The output arm of a left powered knee turns through 0 to 110° on the outer ring of a crossed roller bearing (76 mm, 8 wide) and carries the shank on a coupling 116 mm below the axis. Heights run outward from the bearing's mid-plane: a gear cap bolts on at −6 (eight M4 on 88 mm) and clamps the bearing's ring at −4 with a 76 mm spigot; a fixed 88 mm carrier fills 7.8 to 22; a fixed 6 mm stop pin 47.5 mm above the axis reaches in to 15; a fixed plate lies at 25; an M3 wiper sits 47.5 mm below the axis; the coupling's 50 mm socket seats at 12, with a 30 mm crown to 19.5, an 18 mm pin (22 mm collar to 20.9, 0.4 float), three 6 mm keys on 42 mm and a 25 × 42 mm thrust bearing from 23; a 6 mm coding pin stands 87 mm below the axis, 8 forward; and M3 screws hold a cover from both sides, 77 and 95 mm below. Ten a year carry 110 N m, and 1,080 N of body weight 74 mm inboard.

Drum and arm are one piece, so no joint lies between bearing and coupling. I mill it from 7075-T6 plate from both faces, bore the bearing seat in the second set-up, and then drill and tap the edges for the cover's screws.

The drum is 100 mm across, which leaves 12 mm of wall round the 76 mm seat for the cap's M4 threads. The 12 mm thick arm ends at 24, 1 mm short of the fixed plate. The stop pin runs in a notch inside the 105 mm rim. Its ends set 0 and 110°, and 1.8 mm of rim outside it keeps fingers out.

The keys and the coding pin press into blind seats 9 mm deep, with 3.2 mm vents. No wires pass here, so a 31 × 18 mm window takes out about 18 g. Beside it two legs of 11 mm remain: 1,080 N × 92 mm over 22 × 12² / 6 mm³ gives 188 MPa, and the 110 N m adds 25, against a yield of 503.

The model, in CadQuery:

```python
"""Left knee arm."""

import math
import cadquery as cq

KNEE_RANGE = (0, 110)
LOWER_PIN = 116
DRUM_R = 50
RIM_R = 52.5
DRUM_Z, ARM_Z, ARM_TOP = -6, 12, 24
PLATE_TOP = 35
ARM_HALF = 26.5
STOP_AT, STOP_D, STOP_L = 47.5, 6, 20  # the pin runs in a notch inside the drum's rim
GEAR_D = 85
BEARING_OD = 76
BEARING_TOP = 4
CAP_PCD = 88
CAP_SCREWS = 8
WIPER_R = 47.5
WIPER_ACCESS = 2.4
ARM_SCREWS_Y = (-21, -39)
SIDE_SCREW_Z = 18
CROWN_D = 30
CROWN_TOP = 19.5
PIN_D = 18
KEY_PCD = 42
KEY_D = 6
KEY_SEAT = 9
VENT_D = 3.2
CODE_AT = (8, -29)
NEEDLE_ID = 25
NEEDLE_OD = 42
NEEDLE_Z = ARM_TOP - 1
COLLAR_D = 22
COLLAR_TOP = 20.9
PIN_FLOAT = 0.4
PITCH = {3: 0.5, 4: 0.7}
LIGHT_PRESS = 0.015


def polar(radius, angle):
    return radius * math.cos(math.radians(angle)), radius * math.sin(math.radians(angle))


def ring_of(diameter, count, start=0):
    return [polar(diameter / 2, start + 360 * k / count) for k in range(count)]


def disc(diameter, start, end, y=0):
    return cq.Workplane("XY", origin=(0, y, start)).circle(diameter / 2).extrude(end - start)


def blind_thread(body, plane, points, thread, depth):
    """Threaded holes into the body from the plane, with two pitches of core hole beyond the thread."""
    pitch = PITCH[thread]
    return (
        body.copyWorkplane(cq.Workplane(plane))
        .pushPoints(points)
        .cboreHole(round(thread - pitch, 2), thread, depth, depth + 2 * pitch)
    )


def underside(y, z):
    """Plane facing down, for holes drilled upwards; its x runs along -X."""
    return cq.Plane(origin=(0, y, z), xDir=(-1, 0, 0), normal=(0, 0, -1))


CAP_HOLES = ring_of(CAP_PCD, CAP_SCREWS, 22.5)
KEY_HOLES = ring_of(KEY_PCD, 3, 60)

# Arm plate, with its inside corners rounded, as a cutter leaves them
arm = (
    disc(2 * RIM_R, ARM_Z, ARM_TOP)
    .union(
        cq.Workplane("XY", origin=(0, -LOWER_PIN / 2, ARM_Z))
        .slot2D(LOWER_PIN + 2 * ARM_HALF, 2 * ARM_HALF, 90)
        .extrude(ARM_TOP - ARM_Z)
    )
    .edges("|Z")
    .edges(cq.selectors.BoxSelector((-30, -50, ARM_Z), (30, -40, ARM_TOP)))
    .fillet(3.2)
)

# Drum
arm = arm.union(disc(2 * DRUM_R, DRUM_Z, ARM_Z))
arm = arm.cut(disc(GEAR_D + 4, BEARING_TOP + 3, ARM_TOP))

# Notch for the stop pin, open to the gear's room
play = 0.2
beside = math.degrees(play / STOP_AT)
first, last = 90 - max(KNEE_RANGE) + beside, 90 - min(KNEE_RANGE) - beside
notch_r = STOP_D / 2 + play


def notch_point(radius, angle, turn):
    x, y = polar(radius, angle)
    dx, dy = polar(notch_r, angle + turn)
    return x + dx, y + dy


notch = (
    cq.Workplane("XY", origin=(0, 0, PLATE_TOP - STOP_L - 0.5))
    .moveTo(*notch_point(40, first, -90))
    .lineTo(*notch_point(STOP_AT, first, -90))
    .threePointArc(notch_point(STOP_AT, first, -45), notch_point(STOP_AT, first, 0))
    .threePointArc(polar(STOP_AT + notch_r, (first + last) / 2), notch_point(STOP_AT, last, 0))
    .threePointArc(notch_point(STOP_AT, last, 45), notch_point(STOP_AT, last, 90))
    .lineTo(*notch_point(40, last, 90))
    .close()
    .extrude(ARM_TOP - (PLATE_TOP - STOP_L - 0.5))
)
arm = arm.cut(notch)

# Bearing seat
arm = arm.cut(disc(BEARING_OD - 5, DRUM_Z, ARM_TOP))
arm = (
    arm.copyWorkplane(cq.Workplane(underside(0, DRUM_Z)))
    .cskHole(BEARING_OD, BEARING_OD + 1, 90, BEARING_TOP - DRUM_Z)  # H6
)

# Cap screws and wiper screw
arm = blind_thread(arm, underside(0, DRUM_Z), CAP_HOLES, 4, 8)
top = cq.Plane(origin=(0, 0, ARM_TOP))
arm = blind_thread(arm, top, [(0, -WIPER_R)], 3, 8)
arm = arm.copyWorkplane(cq.Workplane(top)).pushPoints([(0, -WIPER_R)]).hole(WIPER_ACCESS)

# Bore for the main pin, room for its collar and for the socket's crown, and seat for the thrust bearing
arm = arm.cut(disc(CROWN_D + 1, ARM_Z, CROWN_TOP + 0.5, -LOWER_PIN))
arm = arm.cut(disc(COLLAR_D + 1, ARM_Z, COLLAR_TOP + PIN_FLOAT, -LOWER_PIN))
arm = (
    arm.copyWorkplane(cq.Workplane(underside(-LOWER_PIN, COLLAR_TOP + PIN_FLOAT)))
    .cskHole(PIN_D, PIN_D + 0.6, 90)
)
arm = arm.cut(
    cq.Workplane("XY", origin=(0, -LOWER_PIN, NEEDLE_Z))
    .circle((NEEDLE_OD + 0.3) / 2)
    .circle((NEEDLE_ID - 0.1) / 2)
    .extrude(ARM_TOP - NEEDLE_Z)
)

# Window for the plug
arm = arm.cut(
    cq.Workplane("XY", origin=(0, -LOWER_PIN + 46, ARM_Z))
    .box(31, 18, ARM_TOP - ARM_Z, centered=(True, True, False))
    .edges("|Z")
    .fillet(4.5)
)

# Reamed holes for the keys and the code pin, with a floor to press the pins home on, and a vent through it
seats = KEY_HOLES + [(CODE_AT[0], -CODE_AT[1])]
seat_face = cq.Workplane(underside(-LOWER_PIN, ARM_Z))
arm = (
    arm.copyWorkplane(seat_face)
    .pushPoints(seats)
    .cskHole(KEY_D - LIGHT_PRESS, KEY_D + 0.6, 90, KEY_SEAT)
)
arm = arm.copyWorkplane(seat_face).pushPoints(seats).hole(VENT_D)

# Side screws
for way in (1, -1):
    side = cq.Plane(origin=(way * ARM_HALF, -LOWER_PIN, 0), xDir=(0, way, 0), normal=(way, 0, 0))
    arm = blind_thread(arm, side, [(-way * y, SIDE_SCREW_Z) for y in ARM_SCREWS_Y], 3, 7)

result = arm
```
